This is the middle housing of a hydraulic gear pump, clamped between a front and a rear end piece. Datum: midway between the gear axes, at mid-length; z along the shafts, inlet at -x.

- Two gears, tip diameter 39.94, turn on axes at y ±17.
- Gears and two bearing blocks (39.96 diameter, 27.3 wide at the waist) stack to 83.8 and need 0.1 to 0.3 of float.
- Outlet oil must pass the blocks' waist to both ends, where feeds open at x 13 to 16.
- Four M10 bolts pass at x ±29, y ±28.5.
- Dowels 5 m6 x 16 at x 0, y ±45.5 stand out 6 at each end.
- Each end joint is sealed by an O-ring 66.4 x 1.78, clear of rubber ending at x -21.5, y ±20.
- Ports to SAE J1926-1 at mid-length: 1-1/16-12 at -x, 7/8-14 at +x.
- Pressure 170 bar, peaks 210.
- Room: x ±50, y above -63.
- 20,000 a year.

The section is the same from end to end, so at 20,000 a year I have it extruded hollow in 6061-T6, sawn, and machined to 84 long. That gives 0.2 of float.

The chambers are bored to 40, for 0.03 of tip clearance. The waist is 32 wide and leaves a 2.35 channel beside the blocks. The inlet thread and its run-out go 24.7 deep; a width of 86 gives 27 to the waist.

Lobes of 11.5 radius leave 6 outside each 11 mm bolt hole. The crowns leave 13.5 over the chambers: 17 MPa x 74 / 27 is 47 MPa. At the dowel holes and 210 bar it is 91 MPa, before bending.

The O-ring grooves, 2.5 x 1.35, squeeze the cord by 24% and follow its length round both chambers. Dowel holes are reamed to 4.99 for a press fit. A 0.5 bevel on the outlet side of each mouth leads the blocks in; the inlet side stays square to seal.

The part in CadQuery (millimetres):

```python
"""Body."""

import math
import cadquery as cq

CENTRES = 34
CHAMBER_D = 40
AXES = [(0, CENTRES / 2), (0, -CENTRES / 2)]
BODY_L, BODY_W, BODY_H = 84, 86, 101
CROWN_R, LOBE_R, CROWN_BLEND = 45, 11.5, 15
FLAT_H, LEDGE_ANGLE, LEDGE_BLEND = 57, 25, 3
WAIST_W = 32
RING_R = 23.25
RING_GROOVE_W = 2.5
RING_GROOVE_DEPTH = 1.35
INLET = dict(side=-1, thread=26.99, pitch=25.4 / 12, depth=20, core=25, spot=41, recess=29.2, recess_l=3.3)
OUTLET = dict(side=1, thread=22.23, pitch=25.4 / 14, depth=17, core=20.5, spot=34, recess=23.9, recess_l=2.5)
SPOT_DEPTH, RECESS_ANGLE = 0.5, 15
TAP_LEAD = 2  # pitches beyond the depth of full thread
BOLT_X, BOLT_Y = 29, 28.5
BOLTS = [(x, y) for y in (BOLT_Y, -BOLT_Y) for x in (-BOLT_X, BOLT_X)]
BOLT_HOLE_D = 11
DOWEL_Y = 45.5
DOWELS = [(0, DOWEL_Y), (0, -DOWEL_Y)]
DOWEL_L = 16
DOWEL_OUT = 6
DOWEL_PRESS_D = 4.99
DOWEL_PRESS_DEPTH = DOWEL_L - DOWEL_OUT + 2
MOUTH_BEVEL = 0.5
BEVEL_FROM = -45
BEVEL_TO = 135


def tan(degrees):
    return math.tan(math.radians(degrees))


def turned(points):
    """A solid of revolution about z, from (radius, z) corners."""
    return cq.Workplane("XZ").polyline(points).close().revolve(360, (0, 0), (0, 1))


def crowned_block():
    """Two crowns and four bolt lobes."""
    x = BOLT_X + LOBE_R
    y = BODY_H / 2 - CROWN_R + math.sqrt(CROWN_R**2 - x**2)
    lobes = (
        cq.Workplane("XY")
        .pushPoints([(-BOLT_X, 0), (BOLT_X, 0)])
        .slot2D(2 * BOLT_Y + 2 * LOBE_R, 2 * LOBE_R, 90)
        .extrude(BODY_L / 2, both=True)
    )
    return (
        cq.Workplane("XY")
        .moveTo(x, -y)
        .lineTo(x, y)
        .threePointArc((0, BODY_H / 2), (-x, y))
        .lineTo(-x, -y)
        .threePointArc((0, -BODY_H / 2), (x, -y))
        .close()
        .extrude(BODY_L / 2, both=True)
        .union(lobes)
        .edges("|Z")
        .filter(lambda e: BOLT_Y + 1 < abs(e.Center().y) < BODY_H / 2 - 1)
        .fillet(CROWN_BLEND)
    )


def body_block():
    x, y = BODY_W / 2, FLAT_H / 2
    ridge = y + x * tan(LEDGE_ANGLE)
    port_flats = (
        cq.Workplane("XY")
        .polyline([(x, -y), (x, y), (0, ridge), (-x, y), (-x, -y), (0, -ridge)])
        .close()
        .extrude(BODY_L / 2, both=True)
    )
    return (
        crowned_block()
        .union(port_flats)
        .edges("|Z")
        .filter(lambda e: FLAT_H / 2 + 1 < abs(e.Center().y) < FLAT_H / 2 + LEDGE_BLEND)
        .fillet(LEDGE_BLEND)
    )


def chamber():
    return (
        cq.Workplane("XY")
        .rect(WAIST_W, CENTRES)
        .extrude(BODY_L / 2, both=True)
        .moveTo(*AXES[0])
        .circle(CHAMBER_D / 2)
        .extrude(BODY_L / 2, both=True)
        .moveTo(*AXES[1])
        .circle(CHAMBER_D / 2)
        .extrude(BODY_L / 2, both=True)
    )


def port_room(port):
    """Spot face, seal recess, thread and core hole, below z = 0."""
    spot, recess, thread, core = (port[key] / 2 for key in ("spot", "recess", "thread", "core"))
    throat, throat_z = recess - port["recess_l"] * tan(RECESS_ANGLE), -SPOT_DEPTH - port["recess_l"]
    end_z = -SPOT_DEPTH - port["depth"] - TAP_LEAD * port["pitch"]
    return turned([(0, 0), (spot, 0), (spot, -SPOT_DEPTH), (recess, -SPOT_DEPTH), (throat, throat_z),
                   (thread, throat_z - throat + thread), (thread, end_z), (core, end_z), (core, -BODY_W / 2), (0, -BODY_W / 2)])


def rim_bevels(size):
    """A vee on both sides of z = 0, along the outlet side of each chamber."""
    return (
        cq.Workplane("XZ")
        .moveTo(CHAMBER_D / 2, 0)
        .polygon(4, 2 * size)
        .revolve(BEVEL_TO - BEVEL_FROM, (0, 0), (0, 1))
        .rotate((0, 0, 0), (0, 0, 1), BEVEL_FROM)
        .translate((*AXES[0], 0))
        .mirror("XZ", union=True)
    )


body = body_block().cut(chamber())
body = body.cut(
    cq.Workplane("XY").pushPoints(BOLTS).circle(BOLT_HOLE_D / 2).extrude(BODY_L / 2, both=True)
)

for side in (1, -1):
    end = cq.Workplane("XY", origin=(0, 0, side * BODY_L / 2))
    outer, inner = 2 * RING_R + RING_GROOVE_W, 2 * RING_R - RING_GROOVE_W
    # O-ring groove
    groove = (
        end.slot2D(CENTRES + outer, outer, 90)
        .extrude(-side * RING_GROOVE_DEPTH)
        .cut(end.slot2D(CENTRES + inner, inner, 90).extrude(-side * RING_GROOVE_DEPTH))
    )
    dowel_holes = end.pushPoints(DOWELS).circle(DOWEL_PRESS_D / 2).extrude(-side * DOWEL_PRESS_DEPTH)
    bevels = rim_bevels(MOUTH_BEVEL).translate((0, 0, side * BODY_L / 2))
    body = body.cut(groove).cut(dowel_holes).cut(bevels)

for port in (INLET, OUTLET):
    body = body.cut(
        port_room(port)
        .rotate((0, 0, 0), (0, 1, 0), port["side"] * 90)
        .translate((port["side"] * BODY_W / 2, 0, 0))
    )

result = body
```
